A shears' handle tube has a flat-oval bore, 25.6 × 13.6 mm, and the blade's tang inside it is only 21 × 3 mm. Design one of two equal halves, split along the tang's middle plane, that fill the space and hold the tube without play. Along the handle from its datum, the tube starts at 3 mm, the tang ends at 90 mm, and a 5 mm rivet with a 9.5 mm head clamps everything at 48 mm.

The hand pushes sideways with 200 N at 179 mm, and when the tool shuts a stop pushes back with 560 N at about 13 mm. The tube's bore varies by a tenth or two from batch to batch. Each tool takes four, so 400,000 a year.

A body that fitted the bore exactly would jam in one tube and rattle in the next. This one clears the bore by 0.3 mm a side, and only four pointed ridges touch, 0.2 mm oversize, so the tube flattens their tips as it is driven on. They sit at 45 degrees on the bore's round sides and so close the shell on both the tang's faces and its edges.

Each ridge is 25 mm long, to spread the load. The two pairs are centred 55 mm apart, which puts 200 × 161.5 / 55 = 590 N on the rear pair in a cut. The front pair has it harder when the tool shuts on its stop: 200 × 106.5 / 55 + 560 × 59.5 / 55 = 990 N. The rear end and the backs of the ridges taper to let the tube start.

It is moulded in PA6-GF30, stiff and strong enough for such small contacts, in a plain two-plate tool. Four cells cored from the tang's side leave walls of about 2 mm. The middle stays solid round the 5.4 mm rivet hole, with a raised land under the rivet's head. Each half stops 0.2 mm short of the middle plane, so the pair can close.

The model, in CadQuery:

```python
"""Tang shell. Half of the plug: the tube flattens the tips of its ridges and so closes it on the tang's faces and edges."""

from math import radians, sin
import cadquery as cq

STRIP = 3
TUBE_W = 28
TUBE_H, TUBE_WALL = 16, 1.2
BORE_PLAY = 0.1
LEAD = 6
TANG_L, TANG_W = 90, 21
RIVET_X = -48
TUBE_HOLE = 5.4
RIVET_HEAD = 9.5
SHELL_X, SHELL_WALL, SHELL_GAP, SHELL_PLAY = -5, 2.3, 0.2, 0.3  # two shells fill the tube round the tang, so far clear of its bore a side
SHELL_RIDGE_XS, SHELL_RIDGE_L, SHELL_CRUSH = (SHELL_X, -60), 25, 0.2  # pointed ridges at both ends carry the handle, so tight a side
CELL_XS, CELL_L = (-16, -34.5, -61.5, -80), 16  # they core out the shells, which stay solid at the rivet
DRAFT = 1


def shrunk(by):
    """The length and thickness of the tube's section, smaller all round by so much."""
    return TUBE_W - 2 * by, TUBE_H - 2 * by


def ridge_block(tight):
    """The width and height of the block whose corners stand so far out of the tube's bore."""
    height = (TUBE_H - 2 * TUBE_WALL + 2 * tight) * sin(radians(45))
    return TUBE_W - TUBE_H + height, height


def shell_body():
    """Half the tube's bore with a tapered end. The ridges are the corners of a block, which stand out of its round sides."""
    end, under = -TANG_L - SHELL_WALL, TUBE_WALL + SHELL_PLAY
    body = (
        cq.Workplane("YZ", origin=(SHELL_X, 0, 0))
        .slot2D(*shrunk(under))
        .workplane(offset=end + LEAD - SHELL_X)
        .slot2D(*shrunk(under))
        .workplane(offset=-LEAD)
        .slot2D(*shrunk(TUBE_WALL + 1))
        .loft(ruled=True)
    )
    for x in SHELL_RIDGE_XS:
        ridges = (
            cq.Workplane("YZ", origin=(x, 0, 0))
            .rect(*ridge_block(SHELL_CRUSH))
            .workplane(offset=-SHELL_RIDGE_L)
            .rect(*ridge_block(SHELL_CRUSH))
            .workplane(offset=-LEAD / 2)
            .rect(*ridge_block(-2 * SHELL_PLAY))
            .loft(ruled=True)
        )
        body = body.union(ridges)
    land = cq.Solid.makeCone(  # a land, on which the rivet clamps the tube's wall
        RIVET_HEAD / 2 + 1, RIVET_HEAD / 2, SHELL_PLAY - BORE_PLAY, pnt=cq.Vector(RIVET_X, 0, TUBE_H / 2 - under)
    )
    half = (
        cq.Workplane("XY", origin=((SHELL_X + end) / 2, 0, SHELL_GAP))
        .rect(SHELL_X - end, 2 * TUBE_W)
        .extrude(TUBE_H, taper=DRAFT)
    )
    return body.union(cq.Workplane(obj=land)).intersect(half)


def shell_hollow():
    """The groove for the tang, whose end it bears on, the cells and the rivet's hole."""
    hollow = cq.Workplane("XY", origin=(-TANG_L, 0, 0)).box(TANG_L + SHELL_X, TANG_W, STRIP, centered=(False, True, True))
    for x in CELL_XS:
        cell = (
            cq.Workplane("YZ", origin=(x, 0, 0))
            .slot2D(*shrunk(TUBE_WALL + SHELL_WALL + BORE_PLAY))
            .extrude(CELL_L / 2, both=True)
        )
        hollow = hollow.union(cell)
    rivet = cq.Workplane("XY", origin=(RIVET_X, 0, 0)).circle(TUBE_HOLE / 2).extrude(TUBE_H / 2, both=True)
    return hollow.union(rivet)


result = shell_body().cut(shell_hollow())
```
